A folding drone arm is locked by an over-centre lever, and that lever is your part.

It turns on an 8 mm cross pin. A 4 mm stud screws into the pin's middle and pulls it toward the joint with 1,100 N; springs on the stud give 1.2 mm of travel. The lever bears on an acetal saddle, 19 mm tall and hollowed to a radius of 10.2 mm, with a 2 mm lip. Opened by 120°, it must let the stud swing out sideways over that lip.

The pin lies 46 mm from the axis of the 40 mm arm tube. Shut, the lever lies along the tube against a post 57 mm from the pin and 3 mm to the tube's side of the pin's axis. A catch there takes a lever up to 17 mm wide and 5 mm thick.

Gloved hands work it daily, in fertiliser mist. 8,000 a year, four per craft.

The hollow in the saddle asks for a cam of 10 mm radius. I set its centre 3.5 mm off the pin. Shut, it stands 15° past dead centre, so the springs hold the lever against its post. They give back only 3.5 × (1 − cos 15°) = 0.12 mm, so almost no pull is lost. Opened by 120°, the cam frees 4.3 mm, enough for the 1.2 mm of spring travel and the 2 mm lip.

Friction at the cam is about 0.15 × 1,100 N × 13.5 mm = 2.2 N m. With the lever reaching 95 mm from the pin, that is 23 N at the tip, to which the cam's climb and the pin's friction add some more. The lever thins from 6 to 3.5 mm, and 23 mm of room behind it takes gloved fingers.

Die casting in A380 suits 8,000 a year. The lever is 17 mm wide with 2° of draft from a middle parting plane, and small cores lighten the cam. Only the pin's bore and a 5 mm slot for the stud are machined.

The part in CadQuery (millimetres):

```python
"""Latch handle. Its cam passes dead centre by 0.12 before the lever lands on the catch, 23 off the tube."""

from math import cos, radians, sin
import cadquery as cq

DRAFT = 2
CAM_R, CAM_THROW, CAM_PAST, CAM_PIN = 10, 3.5, 15, 8
CAM_CORE, CAM_CORES = 2.6, ((8, -42), (8.6, 0), (8, 42))  # radius and angle from the thick side
HANDLE_LENGTH, HANDLE_BACK, HANDLE_HALF_WIDTH, LATCH_SLOT = 95, 3, 8.5, 5
HANDLE_SWING = 120


def polar(r, angle):
    return r * cos(radians(angle)), r * sin(radians(angle))


CAM_CENTRE = polar(CAM_THROW, 180 + CAM_PAST)


def handle_front(x):
    """y of the lever's outer face."""
    return HANDLE_BACK - 6.4 + 2.9 * x / HANDLE_LENGTH


lever = [
    (0, 1 - CAM_R),
    (14, handle_front(14)),
    (HANDLE_LENGTH, handle_front(HANDLE_LENGTH)),
    (HANDLE_LENGTH, HANDLE_BACK),
    (12, HANDLE_BACK),
    (0, CAM_R - 2.5),
]
plan = (
    cq.Sketch()
    .polygon(lever + lever[:1])
    .vertices(">>X[1] or >>X[2]")
    .fillet(20)
    .reset()
    .vertices(">X")
    .fillet(1.5)
    .reset()
    .push([CAM_CENTRE])
    .circle(CAM_R)
    .reset()
    .clean()
)

cores = (
    cq.Workplane("XY")
    .pushPoints([polar(r, 180 + CAM_PAST + angle) for r, angle in CAM_CORES])
    .circle(CAM_CORE / 2)
    .extrude(HANDLE_HALF_WIDTH, taper=-DRAFT)
)
pin_hole = cq.Workplane("XY").circle(CAM_PIN / 2).extrude(HANDLE_HALF_WIDTH + 1, both=True)
slot = (
    cq.Workplane("XY")
    .box(30, 40, LATCH_SLOT)
    .translate((2 - 15, 0, 0))
    .rotate((0, 0, 0), (0, 0, 1), HANDLE_SWING - 90)
)

result = (
    cq.Workplane("XY")
    .placeSketch(plan)
    .extrude(HANDLE_HALF_WIDTH, taper=DRAFT)
    .cut(cores)
    .mirror("XY", union=True)
    .cut(pin_hole)
    .cut(slot)
)
```
